The cup steers air in a diaphragm pump. It slides on a ground stainless plate with three slots, each 2.5 mm wide and 6.5 mm long, at x = −5, 0 and 5 mm. The middle slot is the exhaust; the outer ones lead to the two diaphragms. Supply air, up to 8.2 bar, surrounds the cup.

A shuttle carries it between x = −1.25 and +1.25 mm, about 500 times a minute. At each end the cup must join one outer slot to the exhaust and leave the other open to supply. The shuttle's pocket is 17.2 mm along x and 9.7 mm across. Its roof is 6.5 mm above the plate and presses with up to 109 N.

The cup must not tip or catch on the slots. It is greased once, at assembly. One per pump, 6,000 a year.

Low friction on steel with little grease suggests acetal. It is moulded with a straight pull and gated on one side, so the sliding face stays clean.

The block is 17 × 9.5 × 6.5 mm, an easy fit in the shuttle. A hollow 8 mm long joins the exhaust to one outer slot. Lands 2 mm wide bound it. At either end of travel each outer slot is open by 1.5 mm, one to supply and one to the hollow, and the land seals 1 mm beyond the slot's edge.

Past the lands the block is hollow again and open at its ends, so supply air reaches the slot. Only 1.5 mm runners remain at the sides there. They lengthen the footing and keep the cup from tipping.

Air adds about 0.82 × 80 = 66 N to the shuttle's 109 N. On some 77 mm² of face that makes 2.3 MPa.

The model, in FreeCAD:

```python
"""Slide cup."""

import math

import FreeCAD as App
import Part
from FreeCAD import Vector

DRAFT, SLIM = 1, 0.55  # degrees: usual draft, and that of long cores and tall walls
PORT = (2.5, 6.5)
CUP = (17, 9.5, 6.5)
HOLLOW = 8
LAND = 2


def drafted(width, depth, radius, height, angle=DRAFT):
    """A rounded oblong from z = 0 whose walls lean in by the angle."""
    lean = height * math.tan(math.radians(angle))
    x, y = width / 2, depth / 2
    cx, cy = x - radius, y - radius  # corner axes

    across = Part.Face(Part.makePolygon([
        Vector(-x, -cy, 0),
        Vector(x, -cy, 0),
        Vector(x - lean, -cy, height),
        Vector(-x + lean, -cy, height),
        Vector(-x, -cy, 0),
    ])).extrude(Vector(0, 2 * cy, 0))
    along = Part.Face(Part.makePolygon([
        Vector(-cx, -y, 0),
        Vector(-cx, y, 0),
        Vector(-cx, y - lean, height),
        Vector(-cx, -y + lean, height),
        Vector(-cx, -y, 0),
    ])).extrude(Vector(2 * cx, 0, 0))

    corners = []
    for px, py, turn in ((cx, cy, 0), (-cx, cy, 90), (-cx, -cy, 180), (cx, -cy, 270)):
        centre = Vector(px, py, 0)
        corner = Part.makeCone(radius, radius - lean, height, centre, Vector(0, 0, 1), 90)
        corner.rotate(centre, Vector(0, 0, 1), turn)
        corners.append(corner)

    return across.multiFuse([along] + corners).removeSplitter()


cup = drafted(CUP[0], CUP[1], 0.5, CUP[2], SLIM)
hollow = drafted(HOLLOW, PORT[1], 0.8, CUP[2] - 1.8)
for x in (-(HOLLOW + LAND), 0, HOLLOW + LAND):
    cup = cup.cut(hollow.translated(Vector(x, 0, 0)))

result = cup.removeSplitter()
Part.show(result)
```
